A bandsaw's lower wheel turns on a fixed axle, and this holder ties that axle to the sheet-steel frame while letting it be tilted by about half a degree in any direction to align the wheel. With the back wall's outer face as datum, the band pulls the wheel upwards with 7 kN at 140 mm in front; the holder passes through the 3 mm wall and through a 5 mm stiffener whose front is at 31 mm. The axle's 38 mm shoulder, with a 2 mm fillet, seats 35 mm in front, its 30 mm tail runs back to 56 mm behind, with four flats 26 mm across for M10 alignment screws at 44 mm, and an M20 nut draws it tight over a 54 mm washer; a cover leaves a space 85 mm across and 77.5 mm deep behind the wall, and 500 are built each year.

To tilt, the axle needs a pivot at one end and adjustable support at the other. The pivot is a land of 30.3 mm bore, only 4 mm long, just behind the nose. Behind it the bore opens to 40 mm, which leaves 5 mm round the tail. Four M10 screws at 44 mm set the angle. The mouth's 2 mm chamfer clears the axle's fillet, so the shoulder seats on the face.

About the land, the band's pull puts 7 kN x 109 / 75 = 10.2 kN on the lower screw. Its thread is 8.5 mm long, and flats milled outside seat the lock nuts. At the wall this force bends the 60/40 mm tube with 10.2 kN x 44 mm = 449 N·m, or 26 MPa.

The body is 92 mm long. Its nose stands 4 mm proud of the stiffener, which leaves room for a weld there as well as at the wall; two welds apart resist tilting better than one.

S235 welds without preheating, and a round part with a stepped bore is turned from bar.

CAD program (CadQuery, mm):

```python
"""Axle holder. It passes through both the channel and the back wall and is welded all round to each; +z to the rear, from the wall's outside."""

import cadquery as cq

DEPTH = 195
AXLE_CHANNEL_Y = 164
AXLE_TAIL = 30
HOLDER_L = 57
HOLDER_D = 60
HOLDER_BORE = 40
JACK_AT = 44
HOLDER_LAND = (AXLE_CHANNEL_Y - 4, AXLE_CHANNEL_Y + 2)  # where the axle rocks in the holder's nose; from the frame's front, as are DEPTH (the back wall's outside) and AXLE_CHANNEL_Y (the stiffener's front)
AXLE_FILLET = 2  # at the lower axle's shoulder on the holder, whose mouth is chamfered to clear it
JACK_SEAT = (HOLDER_D / 2 - 1.5, JACK_AT - 11)  # the nuts' flats: from the axis, from the back wall

nose, land = [y - DEPTH for y in HOLDER_LAND]
bore, outside = AXLE_TAIL / 2 + 0.15, HOLDER_D / 2

holder = (
    cq.Workplane("XY", origin=(0, 0, nose))
    .circle(outside)
    .circle(bore)
    .extrude(HOLDER_L - nose)
    .faces("<Z")
    .edges(cq.selectors.RadiusNthSelector(0))
    .chamfer(AXLE_FILLET)
)
holder = holder.cut(cq.Workplane("XY", origin=(0, 0, land)).circle(HOLDER_BORE / 2).extrude(HOLDER_L - land))

for plane in ("YZ", "XZ"):  # four jack screws align the wheel
    holder = holder.cut(cq.Workplane(plane, origin=(0, 0, JACK_AT)).circle(10 / 2).extrude(HOLDER_D, both=True))

# seats for their nuts
seats = (
    cq.Workplane("XY", origin=(0, 0, JACK_SEAT[1]))
    .polarArray(JACK_SEAT[0], 0, 360, 4)
    .box(4, 30, HOLDER_L, centered=(False, True, False))
)
result = holder.cut(seats)
```
